This link joins a robot's roll axis to its wrist unit. x runs along the roll axis from the wrist centre.

- Roll shaft: face at x = 611, 120 mm across, with a 72 × 8 mm spigot, a 64 mm bore, eight M6 screws on 84 mm and one 6 mm pin.
- Wrist unit: flat face 51 mm beside the axis, ending at x = 270. M8 threads at x = 238 and 256, 58 mm either side; 6 mm dowels at x = 235, 38 mm either side.
- Its two motors reach back to x = 398 and dip 12 mm past that face, their plugs 26 mm. A separate cover closes them in.
- A 50 mm guide tube lies on the axis from x = 228 into the shaft, sealed at the front.
- Four 5 mm leads come from the shaft's bore, beside the tube.
- 550 N m bending at the shaft; light; IP54; 3,000 a year.

The motors and their plugs must drop in from the side, so the link is an open trough with its rim on the wrist unit's plane, 51 mm from the axis. Weight here loads every joint behind it: A356 aluminium, with walls of about 7 to 10 mm. Machining leaves less in places: 5 mm at the front of the rear hollow, beyond the rim, 3 mm between the trough and the flats over the wrist's screws, and, round those screws' counterbores, 1 mm from one to the next, 1.5 mm to the front face and 2.4 mm to the outside. At 3,000 a year a steel mould pays. The hollow behind the trough is wider than its 100 mm throat, so a sand core forms it, and the trough with it: the trough's ends have no draft, and its sides close in by 0.3 mm at the rim.

The rear ends in a bulkhead 21 mm thick, enough for blind M6 threads. Bending puts 4 × 550 / (8 × 0.084) = 3.3 kN on the worst screw. An O-ring groove surrounds them.

The guide tube has two seats of 50.2 mm, one in the 16 mm nose wall with an O-ring groove, one in the bulkhead, where a set screw holds it. A 44 mm window beside the rear seat opens a gap of up to 10 mm for the leads.

Four M8 screws pass through 26 mm of metal into the wrist. Four M4 holes serve the motor cover. The open side costs stiffness in twist.

The part in build123d (millimetres):

```python
"""Forearm."""

import functools
import math
from typing import NamedTuple
from build123d import *

OFFSET = 250  # J3 to the J4 line
FOREARM = 835  # J3 to the wrist centre, along the J4 line
X, Y, Z = Vector(1, 0, 0), Vector(0, 1, 0), Vector(0, 0, 1)
TO_X = Rot(0, 90, 0)
WORLD = Location()
DRAFT = 1.2
LEAD = 0.5  # lead-in chamfer of seats and spigots
PLAY = 0.02
CORD = 2
SQUEEZED = 0.75
SPREAD = 1.4
GROOVE_DEPTH, GROOVE_WIDTH = SQUEEZED * CORD, SPREAD * CORD
MARK_D, MARK_DEPTH = 3, 1  # witness marks: the two of a joint stand in line at its zero
PITCHES = {3: 0.5, 4: 0.7, 5: 0.8, 6: 1, 8: 1.25, 10: 1.5, 12: 1.75, 16: 2}
TAP_DRILL = {3: 2.5, 4: 3.3, 5: 4.2, 6: 5, 8: 6.8, 10: 8.5, 12: 10.2, 16: 14}
CLEARANCE = {3: 3.4, 4: 4.5, 5: 5.5, 6: 6.6, 8: 9, 10: 11, 12: 13.5}
SINK = {3: 6.5, 4: 8, 5: 9.5, 6: 11, 8: 15, 10: 17, 12: 20}  # counterbores
WASHER = {5: (10, 1), 8: (16, 1.6)}  # captive washers, ISO 10644: outside and thickness


class Bolts(NamedTuple):
    """A set of screws: where they cross the joint face, the way they go in, their size and length, and the grip under the head or its washer."""
    points: list
    way: Vector
    d: int
    length: float
    grip: float
    washer: bool = False

    def at(self, place):
        return self._replace(points=[point(place, p) for p in self.points], way=heading(place, self.way))

    @property
    def seats(self):
        return [Vector(p) - self.way * self.grip for p in self.points]

    @property
    def places(self):
        return [Plane(p, z_dir=-self.way).location for p in self.seats]

    @property
    def thread(self):
        return math.ceil(self.shank - self.grip + 2 * PITCHES[self.d])

    @property
    def shank(self):
        return self.length - WASHER[self.d][1] if self.washer else self.length

    @property
    def sink(self):
        return WASHER[self.d][0] + 1 if self.washer else SINK[self.d]


class Pins(NamedTuple):
    """A set of dowels: where they cross the joint face, the way into the piece that they are pressed in, and their size.."""
    points: list
    way: Vector
    d: int
    length: int
    relief: Vector = None  # of a diamond pin beside a pilot: the way from the pilot's axis, along which it gives room

    def at(self, place):
        return self._replace(points=[point(place, p) for p in self.points], way=heading(place, self.way), relief=self.relief and heading(place, self.relief))

    @property
    def places(self):
        return [Plane(Vector(p) + self.way * self.length / 2, x_dir=self.relief, z_dir=-self.way).location for p in self.points]

    @property
    def tight(self):
        """Diameter and depth of the holes that hold them."""
        return self.d, self.length / 2

    @property
    def sliding(self):
        return self.d + PLAY, self.length / 2 + 2


def point(place, p):
    return (place * Pos(Vector(p))).position


def heading(place, way):
    return point(place, way) - place.position


def circle(r, angles, z=0):
    """Points on a bolt circle about z: so many, evenly spaced off the axes, or at the angles given."""
    angles = [360 * (k + 0.5) / angles for k in range(angles)] if isinstance(angles, int) else angles
    return [Vector(r, 0, z).rotate(Axis.Z, a) for a in angles]


def clocking_pin(r, angle, z, way, size):
    """One diamond pin beside a pilot on the z axis: the pilot centres the joint, and the pin only turns it."""
    return Pins(circle(r, [angle], z), way, *size, X.rotate(Axis.Z, angle))


def box(a0, a1, b0, b1):
    return [(a0, b0), (a1, b0), (a1, b1), (a0, b1)]


LINK_DOWEL = (6, 16)
J4_FRONT = -205
J4_FRAME = Pos(J4_FRONT, 0, OFFSET) * TO_X
J4_BEARING, J4_BEARING_Z = (100, 150, 20), -2  # along J4 from the housing's front face
J4_SHAFT_D = 72
J4_SHAFT_Z = (-19, 101)
J4_SPIGOT = 8
J4_GEAR_Z, J4_GEAR_T = J4_BEARING_Z + J4_BEARING[2], 10
FOREARM_BOLTS = Bolts(circle(42, 8, J4_SHAFT_Z[0]), -Z, 6, 60, J4_GEAR_Z + J4_GEAR_T - J4_SHAFT_Z[0])  # from the rear, through ring gear and shaft
FOREARM_PIN = clocking_pin(42, 0, J4_SHAFT_Z[0], Z, LINK_DOWEL)
FOREARM_RING = (99, CORD)
FOREARM_END = FOREARM + J4_FRONT + J4_SHAFT_Z[0]
FOREARM_J4 = Pos(FOREARM, 0, -OFFSET) * J4_FRAME
FOREARM_NOSE, SEAM, COVER_END = 228, 270, 530
JOINT_H = 51
FOREARM_PARTING = 44
FOREARM_WALL, FOREARM_WEB, FOREARM_THROAT, THROAT_AT = 7, 21, 50, (4, 0)
FOREARM_MARK = (FOREARM_END - 6, 0, -69)
BACK_ROWS = [(FOREARM_NOSE - 6, 74, 71), (SEAM + 0.5, 79.3, 70), (445, 81.3, 65), (492, 80.3, 64), (COVER_END + 4, 69.5, 63)]  # x, half height, radius of the back
TROUGH_ROWS = [(SEAM - 1, 79, 70), (485, 79, 64), (COVER_END - 12, 70, 63)]
FOREARM_HUB = [(-84, -24), (-56, -70), (-FOREARM_PARTING, -71), (28, -68), (67, -28), (67, 28), (28, 68), (-FOREARM_PARTING, 71), (-56, 70), (-84, 24)]
HUB_HOLLOW = [(-75, -22), (-51, -61), (24, -59), (58, -25), (58, 25), (24, 59), (-51, 61), (-75, 22)]
HUB_HOLLOW_X = COVER_END + 5  # keeps the wall between trough and hub thin enough to freeze sound
WRIST_BOLTS = Bolts([(x, -JOINT_H, z) for x in (238, 256) for z in (-58, 58)], -Y, 8, 45, 26, True)
WRIST_NOTCHES, NOTCH_Y = [box(FOREARM_NOSE - 12, 266, s * 49, s * 90) for s in (-1, 1)], 14  # flats at the mouths of their counterbores
WRIST_PINS = Pins([(235, -JOINT_H, z) for z in (-38, 38)], -Y, 6, 20)
COVER_BOLTS = Bolts([(x, -JOINT_H, z) for x in (300, 470) for z in (-72, 72)], -Y, 4, 30, 20)
COVER_SINK = 10
V_RING = (50, 5, 7)
GUIDE_D = V_RING[0]
GUIDE_SEAT, GUIDE_RING_X = GUIDE_D + 0.2, FOREARM_NOSE + 4
GUIDE_HUB_X = FOREARM_END - J4_SPIGOT - 1  # the tube's second seat starts here, ahead of J4's spigot
LEAD_WAY, LEAD_WAY_D = Vector(GUIDE_HUB_X, 13, 0).rotate(Axis.X, 120), 44  # beside that seat, for the wrist motors' leads
GUIDE_SCREW = (GUIDE_HUB_X - 5, GUIDE_D / 2, 0)
NOSE_WALL, NOSE_HALF = 16, 46  # the trough runs on between the wrist's screws


def side(y):
    """Sketch plane with x and z; its normal is -y."""
    return Plane.XZ.offset(-y)


def across(x):
    return Plane.YZ.offset(x)


def outline(plane, corners, r=0):
    """A polygon, its corners rounded by r."""
    corners = [tuple(c)[:2] for c in corners]
    if sum(a[0] * b[1] - a[1] * b[0] for a, b in zip(corners, corners[1:] + corners[:1])) < 0:
        corners.reverse()
    with BuildSketch(plane) as sketch:
        Polygon(*corners, align=None)
        if r:
            fillet(sketch.vertices(), r)
    return sketch.sketch


def disc(plane, r, at=(0, 0)):
    with BuildSketch(plane) as sketch:
        with Locations(at):
            Circle(r)
    return sketch.sketch


def turned(profile, place=WORLD, mode=Mode.ADD):
    """Revolves a profile of (radius, z) about the z axis of place."""
    revolve(outline(Plane(place * Plane.XZ.location), profile), Axis(place.position, heading(place, Z)), mode=mode)


def groove_radii(ring):
    bore, cord = ring
    return [(bore + cord + way * SPREAD * cord) / 2 for way in (-1, 1)]


def face_groove(ring, place):
    """An O-ring's groove in a flat face that looks along the z axis of place."""
    turned(box(*groove_radii(ring), -SQUEEZED * ring[1], 0), place, Mode.SUBTRACT)


def holes(points, way, profile):
    """Cuts a hole of this profile, (radius, depth), at each point."""
    with BuildPart() as tool:
        turned([(0, profile[0][1]), *profile, *([(0, profile[-1][1])] if profile[-1][0] else [])])
    with Locations(*[Plane(Vector(p), z_dir=way) for p in points]):
        add(tool.part, mode=Mode.SUBTRACT)


def drilled(points, way, d, depth, back=0):
    holes(points, way, [(d / 2, -back), (d / 2, depth)])


def seat(at, way, d, depth):
    """A bored seat with its lead-in."""
    holes([at], way, [(d / 2 + LEAD, 0), (d / 2, LEAD), (d / 2, depth)])


def drill_depth(d, thread):
    return thread + 2 * PITCHES[d]


def tapped(points, way, d, thread, back=0):
    """Blind tapped holes; the tap drill goes deeper and ends in its point."""
    r, depth = TAP_DRILL[d] / 2, drill_depth(d, thread)
    holes(points, way, [(d / 2, -back), (d / 2, thread), (r, thread), (r, depth), (0, depth + r * math.tan(math.radians(20)))])


def threads(bolts):
    tapped(bolts.points, bolts.way, bolts.d, bolts.thread)


def passes(bolts, sunk=0):
    """Clearance holes; with sunk, counterbores that reach so far back from the heads' seats."""
    r, head = CLEARANCE[bolts.d] / 2, bolts.sink / 2
    holes(bolts.seats, bolts.way, [*([(head, -sunk), (head, 0)] if sunk else []), (r, 0), (r, bolts.grip)])


def pin_holes(pins, depth=None):
    """Reamed holes of the piece that slides onto them."""
    drilled(pins.points, -pins.way, pins.sliding[0], depth or pins.sliding[1])


def mark(at, way):
    drilled([at], way, MARK_D, MARK_DEPTH, 1.5)


def faced(at, way, size=2000, depth=12):
    """Takes the stock off a face: all that lies up to depth outside it."""
    extrude(outline(Plane(Vector(at), z_dir=way), box(-size / 2, size / 2, -size / 2, size / 2)), depth, mode=Mode.SUBTRACT)


def tangent(waist, z, r, way):
    """Where a line from the point waist touches the circle of radius r about (0, z)."""
    dx, dz = waist[0], waist[1] - z
    angle = math.atan2(dz, dx) + way * math.acos(r / math.hypot(dx, dz))
    return r * math.cos(angle), z + r * math.sin(angle)


def back_side(x, half, r, start, wall=0):
    """A section of the forearm's trough: round about the J4 line, and widening to the joint face."""
    r, half = r - wall, half - wall
    touch = tangent((half, FOREARM_PARTING), 0, r, -1)
    with BuildSketch(across(x)) as section:
        with BuildLine():
            corners = [(-touch[1], touch[0]), (-FOREARM_PARTING, half), (-start, half - 0.03 * (start - FOREARM_PARTING))]
            Polyline(*corners, *[(y, -z) for y, z in reversed(corners)])
            ThreePointArc((corners[0][0], -corners[0][1]), (r, 0), corners[0])
        make_face()
    return section.sketch


def drafted_ends(front, rear, parting):
    """Trims a loft along x so that its ends fall away from the parting."""
    lean = 120 * math.tan(math.radians(DRAFT))
    extrude(outline(Plane.XY, [(front, -parting), (front + lean, -parting - 120), (rear - lean, -parting - 120), (rear, -parting), (rear - lean, 120 - parting), (front + lean, 120 - parting)]), 120, both=True, mode=Mode.INTERSECT)


@functools.cache
def forearm_body():
    rim = JOINT_H + 2.5
    with BuildPart() as body:
        loft([back_side(*row, rim) for row in BACK_ROWS], ruled=True)
        with BuildPart() as hub:
            extrude(outline(across(COVER_END - 4), FOREARM_HUB), FOREARM_END - COVER_END + 12)
            fillet([e for e in hub.edges().filter_by(Axis.X) if abs(e.center().Y + FOREARM_PARTING) > 1], 8)
            drafted_ends(COVER_END - 2.5, FOREARM_END + 8, FOREARM_PARTING)
        drafted_ends(FOREARM_NOSE - 4.5, FOREARM_END + 4.5, FOREARM_PARTING)
    return body.part


@functools.cache
def forearm_room():
    """The trough, open to the motor cover, and running on under the hub.."""
    with BuildPart() as room:
        loft([back_side(*row, 60, FOREARM_WALL) for row in TROUGH_ROWS], ruled=True)
        extrude(back_side(SEAM, *TROUGH_ROWS[0][1:], 60, FOREARM_WALL + 1) & outline(across(SEAM), box(-70, 70, -NOSE_HALF, NOSE_HALF)), SEAM - FOREARM_NOSE - NOSE_WALL, dir=-X)
        extrude(disc(across(COVER_END - 20), FOREARM_THROAT, THROAT_AT), FOREARM_END - FOREARM_WEB - COVER_END + 20)
        extrude(outline(across(HUB_HOLLOW_X), HUB_HOLLOW, 6), FOREARM_END - FOREARM_WEB - HUB_HOLLOW_X)
        drilled(COVER_BOLTS.points, Y, COVER_SINK + 6, 90, 20)
    return room.part


with BuildPart() as forearm:
    add(forearm_body())
    add(forearm_room(), mode=Mode.SUBTRACT)
    extrude(outline(side(-JOINT_H), box(200, COVER_END, -100, 100)), 50, mode=Mode.SUBTRACT)
    faced((FOREARM_NOSE, 0, 0), -X)
    seat((FOREARM_NOSE, 0, 0), X, GUIDE_SEAT, NOSE_WALL + 1)
    drilled([(GUIDE_RING_X - GROOVE_WIDTH / 2, 0, 0)], X, GUIDE_D + 2 * GROOVE_DEPTH, GROOVE_WIDTH)
    faced((FOREARM_END, 0, 0), X)
    seat((FOREARM_END, 0, 0), -X, J4_SHAFT_D, FOREARM_END - GUIDE_HUB_X)
    seat((GUIDE_HUB_X, 0, 0), -X, GUIDE_SEAT, FOREARM_WEB - J4_SPIGOT)
    drilled([LEAD_WAY], -X, LEAD_WAY_D, FOREARM_WEB - J4_SPIGOT)
    face_groove(FOREARM_RING, FOREARM_J4 * Pos(0, 0, J4_SHAFT_Z[0]))
    threads(FOREARM_BOLTS.at(FOREARM_J4))
    pin_holes(FOREARM_PIN.at(FOREARM_J4))
    mark(FOREARM_MARK, Z)
    passes(WRIST_BOLTS, 80)
    for notch in WRIST_NOTCHES:
        extrude(outline(side(NOTCH_Y), notch, 8), 60, dir=Y, mode=Mode.SUBTRACT)
    passes(COVER_BOLTS)
    drilled(COVER_BOLTS.seats, Y, COVER_SINK, 60)
    pin_holes(WRIST_PINS)
    holes([GUIDE_SCREW], Y, [(3, -1), (3, 16), (4, 16), (4, 50)])

result = forearm.part
```
